We need the piece at the nose of a handheld 35,000 rpm drive that carries the spindle's bearings and centres the stator on them. The running gap is only 0.15 mm. Heights are from the stator's seating face, up positive.

- Bearings, 10 x 19 x 5 mm, pressed in: at 2 to 7 and 18 to 23.
- Stator: bore 19.2 mm down to -3.5, then an M19 x 2 thread to -13.5.
- Inside: an 11 mm nut reaches up to -8.3.
- Housing halves: they clamp on 21.5 mm rounds at 0.05 to 3.5 and 21.6 to 23, with a hexagonal pocket, 22.1 mm across flats, at 3.5 to 6. Between the clamps there is room 27 mm across.
- Lock pin, 3 mm: slides in radially at 11, square to a pocket flat; its spring seats 11 mm from the axis.

Unscrewing the stator takes 0.5 N·m. Quantity: 3,000 a year.

What matters is that bearings and stator share one axis. I turn the bush from brass C360 and cut the bearings' bore, the register and the seating face in one chucking. The register is 19.17 mm, so the stator can sit at most 0.015 mm off centre, a tenth of the running gap.

The stock is hexagon bar, 22 mm across flats. Left standing between the two necks, the hexagon fits the housing's pocket and takes the 0.5 N·m without a pin or key. The necks are 21.6 mm, slightly over the housing's rounds, so the halves grip them.

The bearing bore is 18.99 mm for a light press, with 1.3 mm of wall at the necks. Below the lower bearing a 17 mm recess keeps its inner ring off the floor. The 12 mm bore beneath clears the 11 mm nut. A 3.1 mm cross hole through one flat guides the lock pin.

The part in CadQuery (millimetres):

```python
"""Nose bush."""

import math

import cadquery as cq

RELIEF = {19: (16.4, 3), 10: (7.8, 3), 8: (6.2, 2.65)}  # thread reliefs: diameter, width
OUT = 30
NOSE_M, NOSE_L, NOSE_BORE = 19, 12.5, 12  # M19 x 2 rotary-tool nose
REGISTER_D, REGISTER_L, REGISTER_PLAY = 19.2, 2.5, 0.03
NOSE_BEARING_D = 19
BEARING_W = 5
NOSE_BEARINGS_Z = (2, 18)
NOSE_SEAT = NOSE_BEARING_D - 0.01
NOSE_NECK, NOSE_HEX, NOSE_HEX_Z, NOSE_RECESS, NOSE_TOP = 21.6, 22, (3.5, 21.3), 17, NOSE_BEARINGS_Z[1] + BEARING_W
LOCK_Z = 11
LOCK_GUIDE = 3.1


def turned(outline):
    """A solid of revolution about z from (r, z) corners."""
    return cq.Workplane("XZ").polyline(outline).close().revolve(360, (0, 0, 0), (0, 1, 0))


def hexagon(flats, z0, z1):
    """A prism about the drive's axis, with a flat toward the lock."""
    return cq.Workplane("XY").workplane(offset=z0).polygon(6, flats / math.cos(math.pi / 6)).extrude(z1 - z0)


bore, m, register, neck, seat, recess = (d / 2 for d in (NOSE_BORE, NOSE_M, REGISTER_D - REGISTER_PLAY, NOSE_NECK, NOSE_SEAT, NOSE_RECESS))
(root, width), (low, high), floor = RELIEF[NOSE_M], NOSE_HEX_Z, NOSE_BEARINGS_Z[0]
bush = turned([(bore, -NOSE_L), (root / 2, -NOSE_L), (m, m - root / 2 - NOSE_L), (m, -REGISTER_L - width), (root / 2, -REGISTER_L - width),
               (root / 2, -REGISTER_L), (register, -REGISTER_L), (register, 0), (neck, 0), (neck, low), (OUT, low), (OUT, high), (neck, high),
               (neck, NOSE_TOP), (seat, NOSE_TOP), (seat, floor), (recess, floor), (recess, floor - 0.5), (bore, floor - 0.5)])
bush = bush.intersect(hexagon(NOSE_HEX, -OUT, OUT))
bush = bush.cut(cq.Workplane("XZ").center(0, LOCK_Z).circle(LOCK_GUIDE / 2).extrude(OUT))

result = bush
```
